The foot of our forklift's welded mast is an upright plate, 620 wide and 15 thick, standing on the chassis floor. It needs a way to be bolted down behind.

Take the middle of that plate's rear face, at floor level, as the datum. The floor has four M16 threads, 63 behind it, at 60 and 230 to each side. The bolts carry heavy washers 40 across and are tightened from above. Before that, the mast is shifted up to 2.5 mm any way until it stands right. The body's front wall is 130 behind the datum.

At full load the chains pull the mast up with 22 kN, and the foot is pushed rearward with 21 kN. One per truck, 40 trucks a year.

What this part needs is a stiff ledge with generous holes. I saw it from flat bar, 560 × 90 × 25 in S355, and weld its long edge to the mast's foot.

The holes are 22 for M16 bolts, which gives 3 mm each way for setting the mast. The heavy washers bridge them. Friction under the tightened bolts then holds the rearward push.

If the ledge alone took the uplift, it would bend about the bolt line with 22 kN × 63 mm. Across the four holes that leaves 472 × 25²/6, so 28 MPa. The 25 mm therefore serves stiffness more than strength. A depth of 90 puts 27 mm behind the bolts, enough for the washers, and leaves 40 to the body's wall, ample for shifting the mast.

The model, in FreeCAD:

```python
"""Foot flange. Lies behind the mast foot, where its bolts are reached from above."""

import FreeCAD as App
import Part
from FreeCAD import Vector

SETTING_HOLE = 22
MAST_Y = 25
CHANNEL = (180, 55, 20)
FOOT_FLANGE, FOOT_BOLT_XS, FOOT_BOLT_Y = (560, 90, 25), (-230, -60, 60, 230), 178
MAST_BACK = MAST_Y + CHANNEL[0] / 2
FOOT_BOLTS = [(x, FOOT_BOLT_Y) for x in FOOT_BOLT_XS]


def post(d, z0, z1, at=((0, 0),)):
    return [Part.makeCylinder(d / 2, abs(z1 - z0), Vector(u, v, min(z0, z1))) for u, v in at]


flange = Part.makeBox(*FOOT_FLANGE, Vector(-FOOT_FLANGE[0] / 2, 0, 0))
flange = flange.cut(post(SETTING_HOLE, 0, FOOT_FLANGE[2], [(x, y - MAST_BACK) for x, y in FOOT_BOLTS]))

result = flange
Part.show(result)
```
